This upright plate hangs one end of a sprocket shaft, about 61 kN, from a deck in the head of crane-hung coil tongs; 12 are needed a year. Measured from the shaft's axis, the deck is welded to the inner face between 375 and 425 mm up, a chain guard to the outer face 158 mm down, and side plates 520 mm apart take M16 bolts at -90, 10 and 110 mm, while the bearing, 150 mm across and 37 wide, starts 6 mm out from the inner face, must float 3 mm along the shaft, and has a cap with six M10 screws on a 182 mm circle. Seen from outside, shelf bolts M10 pass 147 and 202 mm to the left at 221 up, cables 190 mm either side at 183 up, a cover takes M6 screws 90 mm either side at 231 up, and a strut lies on the right edge, 225 mm out, with an M8 screw 270 up. A reducer's round case passes under the plate, its top 169 mm below the axis.

The load is small for a plate this wide. Beside the bearing, 61 kN on (520 - 150) × 40 mm is 4 MPa. The bearing and the edge bolts therefore set the thickness. 40 mm supports 34 of the bearing's 37 mm, and leaves 12 mm of steel on each side of an M16 thread in the edge.

I use S355, because it welds well to the deck, and flame-cut the outline. The two edges that meet the side plates are cut 3 mm over and milled to 520 mm after welding, before they are tapped, because a flame-cut edge is not flat and square enough to bolt against. The bore goes straight through without a shoulder, so the bearing's outer ring can float. It is finished after welding, in line with the bore at the shaft's other bearing.

The plate is 520 mm wide where the side plates bolt on, up to 160 mm above the axis. Above that it steps in to 450 mm, which puts its edge in the strut's plane. The lower edge runs to 165 mm below the axis, to give the chain guard something to be welded to. It can't go lower, as the reducer is only 4 mm away.

CAD program (OpenSCAD, mm):

```openscad
// Short post.

$fn = 96;
eps = 0.01;

LEAD_IN = 1;
DECK_T = 50;
DECK_TOP = 425;
DECK_Z = DECK_TOP - DECK_T;
THRUST_H = 42;
THRUST_SEAT = 3;
CELL_H = 32;
SLEW_CUP_FLOOR = 8;
WEIGH_CELL_Z = DECK_Z + THRUST_SEAT - CELL_H;
THRUST_Z = WEIGH_CELL_Z - SLEW_CUP_FLOOR - THRUST_H;
SLEW_FACE = 50;
SLEW_Z = THRUST_Z - SLEW_FACE;
SHELF_T = 20;
SHELF_Z = SLEW_Z - 35;
SHELF_SCREWS_X = [-147, -202];
FRAME_HALF = 260;
FRAME_TOP = 160;
FRAME_LOW = -140;
CROSS_T = 40;
POST_HALF = 225;
POST_LOW = -165;
FOOT_HALF = 215;
FRAME_BOLTS_Z = [-90, 10, 110];
// cable ways through the post
WAY_X = 190;
WAY_Z = 183;
WAY_D = 30;
BEARING_D = 150;
CAP_PCD = 182;
PAN_TOP = 205;
TAB_SCREW_X = 90;
TAB_SCREW_UP = 26;
STAY_FOOT_Z = 270;
COARSE = [[4, 0.7], [5, 0.8], [6, 1], [8, 1.25], [10, 1.5], [12, 1.75], [16, 2]];
TAP_DRILL = [[4, 3.3], [6, 5], [8, 6.8], [10, 8.5], [12, 10.2], [16, 14]];
CLEAR = [[4, 4.5], [5, 5.5], [6, 6.6], [8, 9], [10, 11], [12, 13.5], [16, 17.5]];

function mirrored(half) = concat(
    half,
    [for (i = [len(half) - 1 : -1 : 0]) [-half[i].x, half[i].y]]
);

module ring(pcd, count, first = 0) {
    for (k = [0 : count - 1])
        rotate(first + 360 * k / count) translate([pcd / 2, 0, 0]) children();
}

// A hole down from the origin.
module drilled(d, depth) {
    translate([0, 0, -depth]) cylinder(d = d, h = depth + eps);
}

module through(d, thickness) {
    translate([0, 0, -eps]) cylinder(d = d, h = thickness + 2 * eps);
}

// The thread, and the tap drill three pitches deeper.
module tapped(d, depth) {
    drilled(d, depth);
    drilled(lookup(d, TAP_DRILL), depth + 3 * lookup(d, COARSE));
}

// A machined bore with its lead-in.
module bored(d, thickness) {
    through(d, thickness, $fn = 192);
    translate([0, 0, thickness - LEAD_IN])
        cylinder(r1 = d / 2, r2 = d / 2 + LEAD_IN + eps, h = LEAD_IN + eps, $fn = 192);
}

module frame_threads() {
    for (s = [-1, 1], z = FRAME_BOLTS_Z)
        translate([s * FRAME_HALF, z, CROSS_T / 2]) rotate([0, s * 90, 0]) tapped(16, 30);
}

// Holes for the cap, shelf, cables and side plates. The top face here is the outer one.
module post_holes() {
    translate([0, 0, CROSS_T]) ring(CAP_PCD, 6) tapped(10, 20);
    for (x = SHELF_SCREWS_X)
        translate([x, SHELF_Z + SHELF_T / 2, 0]) through(lookup(10, CLEAR), CROSS_T);
    for (s = [-1, 1])
        translate([s * WAY_X, WAY_Z, 0]) through(WAY_D, CROSS_T);
    frame_threads();
}

POST_SIDE = [
    [FRAME_HALF, FRAME_LOW],
    [FRAME_HALF, FRAME_TOP],
    [POST_HALF, FRAME_TOP],
    [POST_HALF, DECK_TOP]
];

difference() {
    linear_extrude(CROSS_T)
        polygon(mirrored(concat([[FOOT_HALF - 30, POST_LOW]], POST_SIDE)));
    bored(BEARING_D, CROSS_T);
    post_holes();
    for (s = [-1, 1])
        translate([s * TAB_SCREW_X, PAN_TOP + TAB_SCREW_UP, CROSS_T]) tapped(6, 14);
    translate([POST_HALF, STAY_FOOT_Z, CROSS_T / 2]) rotate([0, 90, 0]) tapped(8, 16);
}
```
